- Closes the top of a screw drive in a monitor arm: it holds a turning steel screw down, guides its upper end and takes up its end play.
- Datum: the top of a steel thrust washer, 14 mm across, that lies on the screw's shoulder.
- The screw's journal, 7.95 mm across, rises 4.5 mm above the datum. A 4 mm hex key must reach the socket in its end.
- The housing is cast aluminium with an M16 × 1 thread, from below the datum up to 6 mm above it.
- Upward push: about 700 N, with slow turning now and then.
- It is set once at the factory, with its own key, and must not turn along with the screw.
- Indoor air, no upkeep. Yearly need: 50,000.

One threaded ring does all three jobs. Screwed down onto the washer until the end play is gone, it takes 700 N on six turns of M16 × 1, which is light work for the aluminium thread.

The bore is 8.1 mm and guides the journal over 4.5 mm. Above that a 10 mm hexagon socket, 3.5 mm deep, takes the factory's key. The user's 4 mm key passes through it without touching, so the key does not drive the gland, and a locking patch on its thread holds it against the washer's drag. The journal ends level with the socket's floor.

The ring is 8 mm high and stands 2 mm out of the thread. Between the socket's corners and the thread's root about 1.6 mm of wall remains.

Brass C260 runs well against a plated steel journal without grease, and it is soft enough to be cold formed like a nut, with socket and bore made in the press and the thread rolled.

The part in FreeCAD (millimetres):

```python
"""Gland."""

import math

import FreeCAD as App
import Part
from FreeCAD import Vector

JOURNAL_HOLE = 8.1
GLAND_D = 16
GLAND_H = 8
GLAND_SOCKET = (10, 3.5)


def hexagon(flats, z, amount):
    r = flats / 2 / math.cos(math.pi / 6)
    points = [
        Vector(r * math.cos(i * math.pi / 3), r * math.sin(i * math.pi / 3), z)
        for i in range(6)
    ]
    wire = Part.makePolygon(points + [points[0]])
    return Part.Face(wire).extrude(Vector(0, 0, amount))


def make_ring(bore, d, h):
    return Part.makeCylinder(d / 2, h).cut(Part.makeCylinder(bore / 2, h))


gland = make_ring(JOURNAL_HOLE, GLAND_D, GLAND_H).cut(
    hexagon(GLAND_SOCKET[0], GLAND_H, -GLAND_SOCKET[1])
)

result = gland
Part.show(result)
```
